Pilots who fly far want a GPS unit on the drone's tail. Its case weighs about 10 g and hinges on an M2 screw, in a fork that takes a tongue 4 mm thick.

Please design the bracket, 1,000 a year, to these conditions (millimetres; body centre, y forward, z up from the deck):
- Posts 4.6 across at (±12, -80.5), open at the top during assembly.
- One tail piece lies below, up to z = 3.6. Another rests on top from z = 15. The pile is pressed from above.
- Hinge screw along x, at least 15 behind the posts' centres, so the case can tilt.
- Antenna plugs occupy the bay ahead of y = -75. Their leads run on between the posts and up into the piece on top.
- At 10 g the case pulls with 1 N.
- It should bend in a crash, not snap. The moulder handles flexible plastics; the printers don't.

The bracket carries only 1 N in flight but gets hit in every tumble, so it is moulded in TPU.

It fills the height between its neighbours, 11.4 mm. Two sleeves, 7.6 mm across, stretch over the posts with 4.5 mm bores and have a 0.4 mm lead-in below. Over that height they hold the bracket upright, and the pressure from above keeps it down, so no screw is needed.

From the sleeves, two walls about 5 mm thick run back and meet in a V. The V leaves the bay in front free for leads and carries the load to both posts.

A single prong stands at its point. It is 4 mm thick to suit the case's fork, with a 2.4 mm hole for the M2 screw. The hole lies 19.2 mm behind the posts, 10 mm above the deck, and the prong's end is rounded so the case can swing round it.

The model, in CadQuery:

```python
"""GPS holder. A V-shaped wall with one prong for a tilting GPS case.

Here z = 0 is at the drone's feet, 14 below the deck.
"""

import math
import cadquery as cq

FOOT_H = 6
FLOOR_T = 2.5  # bottom and middle plate
ARM_T = 5.5
Z_ARM = FOOT_H
Z_MIDDLE = Z_ARM + ARM_T
Z_DECK = Z_MIDDLE + FLOOR_T
LEAD_IN = 0.4  # at the mouth of what takes a part, or on the end that enters
TAIL_BOLT = (12, -80.5)
STANDOFF_D = 4.6
GRIP = 0.1  # how much smaller a soft seat is drawn than what it is stretched over
SLEEVE_D, SLEEVE_BORE = 7.6, STANDOFF_D - GRIP
RX_T, GPS_H = 3.6, 11.4
Z_GPS = Z_DECK + RX_T
Z_HOLDER = Z_GPS + GPS_H
GPS_HALF = [(0, -89, 0), (3.5, -89, 3), (9.5, -80.5, 0), (14.9, -82.8, 0), (7.5, -91.8, 3), (3, -92.3, 0), (3, -95.5, 0), (0, -95.5, 0)]
GPS_PRONG = [(-94, Z_HOLDER, 0), (-101.5, Z_HOLDER, 2), (-103.8, 26.5, 2), (-103.8, 23, 2), (-100.5, Z_GPS, 1.5), (-94, Z_GPS, 0)]
GPS_PRONG_T, GPS_HOLE_AT, GPS_HOLE = 4, (-99.7, 24), 2.4


def whole(half):
    """The right half of an outline, and its mirror image."""
    return half + [(-x, y, r) for x, y, r in half[::-1] if x]


def pair(point):
    return [(point[0], point[1]), (-point[0], point[1])]


def outline(plan, corners):
    """Straight edges that meet in rounded corners, drawn on the workplane."""
    turns = []
    for before, (x, y, r), after in zip(corners[-1:] + corners[:-1], corners, corners[1:] + corners[:1]):
        at = cq.Vector(x, y)
        if not r:
            turns.append((at, None, at))
            continue
        a, b = (cq.Vector(*before[:2]) - at).normalized(), (cq.Vector(*after[:2]) - at).normalized()
        half = math.acos(max(-1, min(1, a.dot(b)))) / 2
        run = r / math.tan(half)
        turns.append((at + a * run, at + (a + b).normalized() * (r / math.sin(half) - r), at + b * run))
    last = turns[-1][2]
    plan = plan.moveTo(last.x, last.y)
    for start, middle, end in turns:
        plan = plan.lineTo(start.x, start.y)
        if middle is not None:
            plan = plan.threePointArc((middle.x, middle.y), (end.x, end.y))
    return plan.close()


# the wall, and a sleeve round each rear standoff
holder = (
    outline(cq.Workplane("XY", origin=(0, 0, Z_GPS)), whole(GPS_HALF))
    .extrude(GPS_H)
    .pushPoints(pair(TAIL_BOLT))
    .circle(SLEEVE_D / 2)
    .extrude(GPS_H)
)

# the two bores that are stretched over the rear standoffs, with a lead-in below
holder = (
    holder.pushPoints(pair(TAIL_BOLT))
    .circle(SLEEVE_BORE / 2)
    .cutBlind(GPS_H)
    .faces("<Z")
    .edges(cq.selectors.RadiusNthSelector(0))
    .chamfer(LEAD_IN)
)

prong = (
    outline(cq.Workplane("YZ"), GPS_PRONG)
    .moveTo(*GPS_HOLE_AT)
    .circle(GPS_HOLE / 2)
    .extrude(GPS_PRONG_T / 2, both=True)
)

result = holder.union(prong)
```
